The underside of a surgical light's rolling base holds ballast and mains wiring. This part closes it from below. Heights are from the floor; x and y from the pole axis, forward negative.

- The cover above is a U 456 mm wide with 62 mm legs, from y −405 to 55, notched to y −248 at the legs and −240 in the middle. Its back edge lies at y 45 within x ±138 and runs out to 55 at x ±166. Its wall is 2.5 mm and its lower edge is at 185; the part tucks inside it.
- Chassis underside at 134.5; its edge lies 12.5 mm in from the cover's outline.
- Ballast and bolt heads hang to 45.5, within x −212 to 160, y −222 to −75, and x ±88 back to y 18.
- Castor stems, 23 mm across, at (±197, −372) and (±197, 20); each castor sweeps 86 mm round, widest at the pedal's tip, 77 mm up.
- Cover screws, 4.2 mm, at (±145, −12) and (±197, −320).
- Mains inlet in the rear wall at x 85, height 165: body 47.4 × 27.4, M3 screws 58 apart.
- At least 30 mm off the floor; spilt fluid must drain.
- Flame class V-0. 600 a year.

This is a large, thin tub with one open side, and 600 a year doesn't justify an injection mould of that size. I vacuum form it upside down in V-0 ABS with a 2.5 mm wall, 3 degrees of draft and round upright corners. The 6 mm round on the sides of the deep floor, 3.5 mm inside, runs on through tangent edges along the notch and round the leg floors. Where the tail joins, the sheet couldn't follow sharp edges without thinning or bridging, so these are rounded too, 2.5 mm on the hollow side and 5 mm on the other, which still clears the chassis. The tail ends at y 29: a millimetre further back, this round would run 0.1 mm into the one along the rear wall. The ballast keeps at least 3.7 mm of room behind it.

The depth follows what lies inside. Under the legs the floor sits at 132 mm, flat against the chassis. Between the front and rear castors it drops to 34 mm to take the ballast, from y −282 to −70, which just clears the castors' sweep. A tail 200 mm wide carries the deep part back between the rear castors, round the narrow end of the ballast.

The top edge stands at 195 mm, 4 mm in from the cover's outline, so the cover laps it by 10 mm and sheds fluid outside. Two 6 mm holes drain the deep floor. After forming I drill 25 mm holes for the stems and 4.8 mm for the screws, and rout a 48 × 28 opening for the inlet.

The part in FreeCAD (millimetres):

```python
"""Skirt."""

import FreeCAD as App
import Part
from FreeCAD import Vector
from math import atan2, pi, radians, tan

BASE_W, LEG_W, TIP_Y, NOTCH_Y, NOTCH_BOW, REAR_Y, EAR_Y = 456, 62, -405, -248, 8, 45, 55
SKIRT_INSET, SKIRT_TOP, SKIRT_FLOOR, LEG_FLOOR, TUB_Y = 4, 195, 34, 132, (-282, -70)
FORMED, DRAFT = 2.5, 3  # wall and draft of the formed covers
CHASSIS_Z = LEG_FLOOR + FORMED
LEG_X = (BASE_W - LEG_W) / 2
TAIL_W, TAIL_Y = 200, (-120, 29)  # the tub runs on between the rear castors
CASTORS = [(x, y) for y in (-372, 20) for x in (-LEG_X, LEG_X)]
COVER_POSTS = [(x, y) for x, y in ((LEG_X, -320), (145, -12)) for x in (-x, x)]
COVER_HOLE = 4.8
STEM_HOLE = 25
INLET_X = 85
INLET_Z = 165
INLET_CUT = (48, 28)
INLET_SCREWS = 58
DRAIN_D = 6
DRAINS = [(0, -150), (0, 0)]
INLET = App.Placement(
    Vector(INLET_X, REAR_Y - SKIRT_INSET - (SKIRT_TOP - INLET_Z) * tan(radians(DRAFT)), INLET_Z),
    App.Rotation(Vector(1, 0, 0), -90 - DRAFT),
)


def prism(points, along):
    return Part.Face(Part.makePolygon(points + points[:1])).extrude(along)


def rounded_rect(centre, width, depth, r):
    x, y = width / 2 - r, depth / 2 - r
    arcs = [
        Part.makeCircle(r, centre + Vector(cx, cy, 0), Vector(0, 0, 1), start, start + 90)
        for cx, cy, start in ((x, y, 0), (-x, y, 90), (-x, -y, 180), (x, -y, 270))
    ]
    edges = []
    for arc, following in zip(arcs, arcs[1:] + arcs[:1]):
        edges += [arc, Part.makeLine(arc.lastVertex().Point, following.firstVertex().Point)]
    return Part.Wire(edges)


def base_plan(inset):
    """The U of the base, with two long legs ahead and two short ones behind."""
    outer, inner, notch, ear = BASE_W / 2 - inset, BASE_W / 2 - LEG_W + inset, NOTCH_Y + inset, BASE_W / 2 - LEG_W + inset / 6
    tip, ear_end, rear = TIP_Y + inset, EAR_Y - inset, REAR_Y - inset
    floor = SKIRT_FLOOR - 1
    height = SKIRT_TOP - floor
    lean = height * tan(radians(DRAFT))  # how far the walls draw in from top to floor

    sides = prism(
        [
            Vector(-BASE_W / 2, y, z)
            for y, z in ((tip, SKIRT_TOP), (tip + lean, floor), (ear_end - lean, floor), (ear_end, SKIRT_TOP))
        ],
        Vector(BASE_W, 0, 0),
    )
    block = prism(
        [
            Vector(x, EAR_Y, z)
            for x, z in ((-outer, SKIRT_TOP), (-outer + lean, floor), (outer - lean, floor), (outer, SKIRT_TOP))
        ],
        Vector(0, TIP_Y - EAR_Y, 0),
    ).common(sides)

    # the gap between the long legs, with its bowed end
    bow_r = (inner**2 + NOTCH_BOW**2) / (2 * NOTCH_BOW)
    bow = Part.makeCone(
        bow_r + lean, bow_r, height, Vector(0, notch + NOTCH_BOW - bow_r, floor), Vector(0, 0, 1)
    )
    gap = prism(
        [
            Vector(x, NOTCH_Y + 40, z)
            for x, z in ((-inner, SKIRT_TOP), (-inner - lean, floor), (inner + lean, floor), (inner, SKIRT_TOP))
        ],
        Vector(0, -200, 0),
    ).common(bow)

    # the shallow recess between the short legs
    step = EAR_Y - REAR_Y
    slant = atan2(ear_end + step - rear, 56)

    def recess_plan(grow, z):
        half = [
            (ear - 28 + grow * tan(slant / 2), rear - grow),
            (ear + 28 + grow, ear_end + step - grow * tan(pi / 4 - slant / 2)),
            (ear + 28 + grow, ear_end + step + 30 + grow),
        ]
        points = [Vector(x, y, z) for x, y in half + [(-x, y) for x, y in reversed(half)]]
        return Part.makePolygon(points + points[:1])

    recess = Part.makeLoft([recess_plan(lean, floor), recess_plan(0, SKIRT_TOP)], True, True)
    return block.cut(gap).cut(recess)


def upright(part):
    return [e for e in part.Edges if abs(e.tangentAt((e.FirstParameter + e.LastParameter) / 2).z) > 0.9]


def hollow(edge):
    return TIP_Y + 20 < edge.CenterOfMass.y < REAR_Y - 5


def lowest_face(part):
    return min(part.Faces, key=lambda f: f.CenterOfMass.z)


def skirt_body(wall=0):
    """The skirt's outside, or with a wall its room."""
    front, rear = TUB_Y[0] + wall, TUB_Y[1] - wall
    steps = [(front - 8, LEG_FLOOR + wall), (front, SKIRT_FLOOR + wall), (rear, SKIRT_FLOOR + wall), (rear + 8, LEG_FLOOR + wall)]

    tub = base_plan(SKIRT_INSET + wall)
    tub = tub.makeFillet(18 + wall, [e for e in upright(tub) if hollow(e)])
    tub = tub.makeFillet(12 - wall, [e for e in upright(tub) if not hollow(e)])

    outline = [(TIP_Y, SKIRT_TOP), (TIP_Y, LEG_FLOOR + wall), *steps, (EAR_Y, LEG_FLOOR + wall), (EAR_Y, SKIRT_TOP)]
    profile = prism([Vector(-BASE_W / 2, y, z) for y, z in outline], Vector(BASE_W, 0, 0))
    feet = [
        e for e in profile.Edges
        if abs(e.CenterOfMass.x) < 1 and e.CenterOfMass.z < SKIRT_FLOOR + wall + 1
    ]
    profile = profile.makeFillet(12 - wall, feet)
    brows = [
        e for e in profile.Edges
        if abs(e.CenterOfMass.x) < 1
        and front - 20 < e.CenterOfMass.y < rear + 20
        and LEG_FLOOR - 1 < e.CenterOfMass.z < LEG_FLOOR + 20
    ]
    profile = profile.makeFillet(8 + wall, brows)

    tub = tub.common(profile)
    tub = tub.makeFillet(6 - wall, [e for e in lowest_face(tub).Edges if abs(e.CenterOfMass.x) > 200])

    drop = LEG_FLOOR + 4.5 - SKIRT_FLOOR - wall
    lean = drop * tan(radians(DRAFT))

    def tail_plan(inset, z):
        return rounded_rect(
            Vector(0, sum(TAIL_Y) / 2, z),
            TAIL_W - 2 * inset,
            TAIL_Y[1] - TAIL_Y[0] - 2 * inset,
            20 - inset,
        )

    tail = Part.makeLoft(
        [tail_plan(wall + lean, LEG_FLOOR + 5 - drop), tail_plan(wall, LEG_FLOOR + 5)], True, True
    )
    tail = tail.makeFillet(8 - wall, lowest_face(tail).Edges)

    # picked at the tail's back, the round runs on through tangent edges along the whole join
    back = Vector(0, TAIL_Y[1] - wall, LEG_FLOOR + wall)
    tub = tub.fuse(tail)
    join = min(tub.Edges, key=lambda e: e.CenterOfMass.distanceToPoint(back))
    return tub.makeFillet(2.5 + wall, [join])


skirt = skirt_body().cut(skirt_body(FORMED))
for d, places, z in (
    (STEM_HOLE, CASTORS, CHASSIS_Z),
    (COVER_HOLE, COVER_POSTS, CHASSIS_Z),
    (DRAIN_D, DRAINS, SKIRT_FLOOR + FORMED),
):
    for x, y in places:
        skirt = skirt.cut(Part.makeCylinder(d / 2, 5, Vector(x, y, z - 4)))

inlet = [Part.Face(rounded_rect(Vector(0, 0, -5), *INLET_CUT, 2.5)).extrude(Vector(0, 0, 10))]
for x in (-INLET_SCREWS / 2, INLET_SCREWS / 2):
    inlet.append(Part.makeCylinder(1.7, 10, Vector(x, 0, -5)))
for tool in inlet:
    tool.Placement = INLET.multiply(tool.Placement)
    skirt = skirt.cut(tool)

result = skirt
Part.show(result)
```
